Two of these close on a part from opposite sides; the second is turned by 180° about the gripper's axis. That axis is the datum, with z = 0 on top of the moving rib that carries the finger.

With the gripper open, the rib spans x = 8 to 29 and y = 11.5 to 17.5, and has M3 threads at (13, 14.5) and (24, 14.5). A fixed cover, 75 mm across, lies 0.5 mm below the rib's top. Closing moves the rib 25 mm toward −x. The gripping faces must then meet at x = 0, centred on y = 0. Each has a 1 mm rubber pad, 22 long and 15 wide, and should reach about 50 mm up. The two fingers must not touch anywhere else, open or closed.

The motor can push 160 N at z = 46.5. Keep the fingers slim, since they reach between parts in a tray. We need 100 a year.

The rib is 14.5 mm off centre, but the pads must meet in the middle. So the finger has a foot on the rib, a heel that leads sideways to y = 0, and a blade that rises from there.

It is milled from 6061-T6, which suits 100 a year and lets the foot be thick and the blade thin. The blade is 16 mm wide and 4.5 mm thick. Just above the 8 mm foot, 160 N bends it with 160 × 38.5 = 6,160 Nmm, or 114 MPa, under half the yield strength. The far foot screw takes about 420 N.

The blade starts at x = 31 and cranks in to x = 26, so with the pad its face is at 25 when open and at 0 when closed. Its corners have 5 mm radii.

When closed, the heels stay 1 mm apart. The foot begins at y = 9 and passes the other finger's heel, which ends at 8, with 1 mm to spare.

The model, in CadQuery:

```python
"""Finger. Its heel carries the blade's moment sideways into the foot, which lies on the rib. The rib's top, the brief's z = 0, is at z = 101.54 here."""

import cadquery as cq

RUN_GAP = 0.5
GUIDE_Z = 84
GUIDE_T = 14
COVER_T = 3.04
CRANK_BLEND = 5
RIB_X = (8, 29)
RIB_Y = (11.5, 17.5)
STROKE = 25
FINGER_W = 16
FINGER_T = 4.5
FINGER_ROOT = 31
FINGER_FOOT = 8
FINGER_CRANK = (116, 128)
FINGER_TIP = 153
PAD_T = 1
COVER_Z = GUIDE_Z + GUIDE_T
FINGER_FOOT_Y = (9, 20)
FINGER_Z, FINGER_SCREWS = COVER_Z + COVER_T + RUN_GAP, [(x, sum(RIB_Y) / 2) for x in (13, 24)]
CLEAR = {2.5: 2.9, 3: 3.4, 4: 4.5, 5: 5.5, 6: 6.6, 8: 9, 10: 11}


def block(x, y, z):
    """A box between two values on each axis."""
    return cq.Workplane("XY", origin=(x[0], y[0], z[0])).box(x[1] - x[0], y[1] - y[0], z[1] - z[0], centered=False)


tip, heel, foot_z = STROKE + PAD_T, STROKE + RUN_GAP, (FINGER_Z, FINGER_Z + FINGER_FOOT)
blade = [(FINGER_ROOT, FINGER_CRANK[0]), (tip, FINGER_CRANK[1]), (tip, FINGER_TIP)]
outline = [
    *((heel, z) for z in foot_z),
    (FINGER_ROOT, foot_z[1]),
    *blade,
    *((x + FINGER_T, z) for x, z in blade[::-1]),
    (FINGER_ROOT + FINGER_T, FINGER_Z),
]

part = (
    cq.Workplane("XZ")
    .polyline(outline)
    .close()
    .extrude(FINGER_W / 2, both=True)
    .edges("|Y")
    .filter(lambda e: round(e.Center().z) in FINGER_CRANK or round(e.Center().x) == FINGER_ROOT)
    .fillet(CRANK_BLEND)
    .union(block((heel, FINGER_ROOT + FINGER_T), (0, FINGER_FOOT_Y[1]), foot_z))
    .union(block((RIB_X[0] + 1, heel), FINGER_FOOT_Y, foot_z))
)

result = (
    part.copyWorkplane(cq.Workplane("XY", origin=(0, 0, foot_z[1])))
    .pushPoints(FINGER_SCREWS)
    .hole(CLEAR[3])
)
```
